- Keeps a pair of bearings on the end of a robot's wrist shaft by clamping their inner rings against a shoulder.
- Datum: the outer face of the inner rings, z = 0; outward is positive.
- The shaft, 80 mm across, ends at z = -1. It has three M8 threads, 18 mm deep, on a 50 mm circle.
- The bearings are 80 × 125 mm. Their inner rings are 97 mm across at the outer face. Their outer rings stand still and must not be touched.
- A fixed cover closes the space at z = 19; inside it the room is 113 mm across. Screw heads must clear it too.
- Load: 1.3 kN along the shaft, either way, besides the clamping force.
- The space is closed and dry.
- Made 300 times a year.

A plain disc answers this. It is turned from a slug of C45, drilled on the mill and blackened.

It is 96 mm across, so it overlaps the 80 mm shaft by 8 mm all round. That covers the inner ring's 97 mm face almost to its rim and stays clear of the outer one. The shaft ends 1 mm below the rings, so a flat face clamps them without a step.

Thickness is set by the room outside. With a 9 mm disc, the 8 mm heads of the M8 screws end at z = 17, 2 mm from the fixed cover. No counterbores are needed, which keeps the full thickness under the heads.

Three 9 mm holes on the 50 mm circle match the shaft. The 1.3 kN load adds less than 0.5 kN to each screw.

The shaft end does not back the disc, so the screws bend it over the 16 mm from their circle to the inner ring. At full torque, class 12.9 screws pull about 29 kN each, 87 kN in all. As a round plate carried at its edge, the disc would then see about 440 MPa, and C45 yields at about 305 MPa. So the screws are tightened to 15 N m only, with locking compound. That gives about 9 kN each, 28 kN in all: some 140 MPa in the disc, and still over 20 times the load.

The part in build123d (millimetres):

```python
"""End plate. It is drawn from z = 180 to 189: z = 180 here is the brief's z = 0, and outward is positive in both."""

import math
from typing import NamedTuple
from build123d import *

UP = (0, 0, 1)
REAR = (1, 0, 0)
FAR = (0, 1, 0)
PITCH = {3: 0.5, 4: 0.7, 5: 0.8, 6: 1, 8: 1.25, 10: 1.5, 12: 1.75, 16: 2, 20: 2.5}
TAP_DRILL = {3: 2.5, 4: 3.3, 5: 4.2, 6: 5, 8: 6.8, 10: 8.5, 12: 10.2, 16: 14, 20: 17.5}
CLEAR = {3: 3.4, 4: 4.5, 5: 5.5, 6: 6.6, 8: 9, 10: 11, 12: 13.5, 16: 17.5, 20: 22}


class Seat(NamedTuple):
    """A round machined face or bore, which rises from its floor. Inside `free` the casting is open; `lead` is the chamfer of a fitting bore."""
    floor: Plane
    d: float
    height: float
    free: float = 0
    lead: float = 0


class Holes(NamedTuple):
    """Like holes into a face: "plain", "flat" bottomed, "ream", "tap" (blind), "tap through" or "fine" (through, pitch 1). The cut begins `above` the face."""
    face: Plane
    spots: list
    d: float
    depth: float
    kind: str = "plain"
    above: float = 0


class Rims(NamedTuple):
    """Like edges of a cut face that a hand meets, broken at 45 degrees. `shape` is a diameter or a belt; `hand` is 1 round metal, -1 round a hollow."""
    face: Plane
    spots: list
    shape: float | list
    hand: int = 1


def polar(radius, angle, about=(0, 0)):
    return about[0] + radius * math.cos(math.radians(angle)), about[1] + radius * math.sin(math.radians(angle))


def circle_of(count, d, start=0.0):
    return [polar(d / 2, start + 360 * k / count) for k in range(count)]


def facing(way, x=0.0, y=0.0, z=0.0):
    """A plane through a point that looks one of the six ways."""
    return Plane((x, y, z), x_dir=FAR if way[0] else REAR, z_dir=way)


BREAK = 0.4  # chamfer on the cut edges that a hand meets
END_PLATE_SCREWS = circle_of(3, 50, 30)
END_PLATE = [(0, 180), (96, 180, 0.5), (96, 189, 1), (0, 189)]


def outline(points):
    """A face through corners, chamfered or rounded where they say so."""
    spots, path = [Vector(*p[:2]) for p in points], []
    for k, (point, here) in enumerate(zip(points, spots)):
        a, b = ((spots[j % len(spots)] - here).normalized() for j in (k - 1, k + 1))
        if len(point) == 2:
            path.append([here])
        elif point[2] > 0:
            path.append([here + a * point[2], here + b * point[2]])
        else:
            radius, half = -point[2], math.radians(a.get_angle(b)) / 2
            path.append([here + a * (radius / math.tan(half)), here + (a + b).normalized() * (radius / math.sin(half) - radius), here + b * (radius / math.tan(half))])
    return closed(path)


def belt(circles, grow=0.0):
    """The face inside a belt that runs round circles."""
    wheels = [(Vector(x, y), r + grow) for x, y, r in circles]
    leaves = [math.degrees(math.atan2((b - a).Y, (b - a).X) - math.acos((ra - rb) / (b - a).length)) for (a, ra), (b, rb) in zip(wheels, wheels[1:] + wheels[:1])]
    path = []
    for k, (centre, r) in enumerate(wheels):
        wrap = (leaves[k] - leaves[k - 1]) % math.copysign(360, r)
        path.append([centre + Vector(*polar(r, leaves[k - 1] + wrap * f)) for f in (0, 0.5, 1)])
    return closed(path)


def closed(path):
    edges = []
    for corner, following in zip(path, path[1:] + path[:1]):
        if len(corner) > 1:
            edges.append(Edge.make_line(*corner) if len(corner) == 2 else Edge.make_three_point_arc(*corner))
        edges.append(Edge.make_line(corner[-1], following[0]))
    face = Face(Wire(edges))
    return face if face.normal_at().Z > 0 else closed([corner[::-1] for corner in path[::-1]])


def half_section(profile):
    return outline([(p[0] / 2, *p[1:]) for p in profile])


def turned(profile, at=Plane.XY):
    with BuildPart() as round_piece:
        revolve(Plane.XZ * half_section(profile), Axis.Z)
    return at * round_piece.solid()


def prism(face, at, start, end):
    return Solid.extrude(at.offset(start) * face, at.z_dir * (end - start))


def drill_depth(holes):
    """How deep the drill cuts its full diameter."""
    return holes.depth + (3 * PITCH[holes.d] if holes.kind.startswith("tap") else 2 * (holes.kind == "ream"))


def places(holes, lift=0.0):
    return [Location(holes.face) * Pos(x, y, lift) for x, y in holes.spots]


def rim_outline(rims, clear):
    """The face inside a line that runs `clear` of the edge, on the side away from the metal."""
    return belt(rims.shape, rims.hand * clear) if isinstance(rims.shape, list) else Face(Wire.make_circle(rims.shape / 2 + rims.hand * clear))


def edge_break(rims):
    bevel = Solid.make_loft([Pos(0, 0, z) * rim_outline(rims, -BREAK - z).outer_wire() for z in (-2 * BREAK, BREAK)], ruled=True)
    return bevel if rims.hand < 0 else prism(rim_outline(rims, 3 * BREAK), Plane.XY, -2 * BREAK, BREAK) - bevel


def cuts(features):
    """The metal that seats, holes and broken edges take away."""
    solids = []
    for f in features:
        if isinstance(f, Rims):
            solids += [place * edge_break(f) for place in places(f)]
            continue
        if isinstance(f, Seat):
            mouth = [(f.d, f.height - f.lead), (f.d + 2 * f.lead + 1, f.height + 0.5), (0, f.height + 0.5)] if f.lead else [(f.d, f.height), (0, f.height)]
            solids.append(turned([(0, 0), (f.d, 0), *mouth], f.floor))
            continue
        deep, core = drill_depth(f), TAP_DRILL[f.d] if f.kind.startswith("tap") else round(f.d - 0.5, 1) if f.kind == "ream" else f.d
        full = f.depth + (2 * PITCH[f.d] if f.kind == "tap through" else 0)
        step = [(core, -full), (f.d, -full)] if core < f.d else []
        hole = turned([(0, -deep - 0.3 * core * (f.kind != "flat")), (core, -deep), *step, (f.d, f.above), (0, f.above)])
        solids += [place * hole for place in places(f)]
    return solids


END_PLATE_HOLES = [Holes(facing(UP, z=189), END_PLATE_SCREWS, CLEAR[8], 10)]
profile = END_PLATE
holes = END_PLATE_HOLES

with BuildPart() as piece:
    with BuildSketch(Plane.XZ):
        add(half_section(profile))
    revolve(axis=Axis.Z)
    if holes:
        add(cuts(holes), mode=Mode.SUBTRACT)

result = piece.part
```
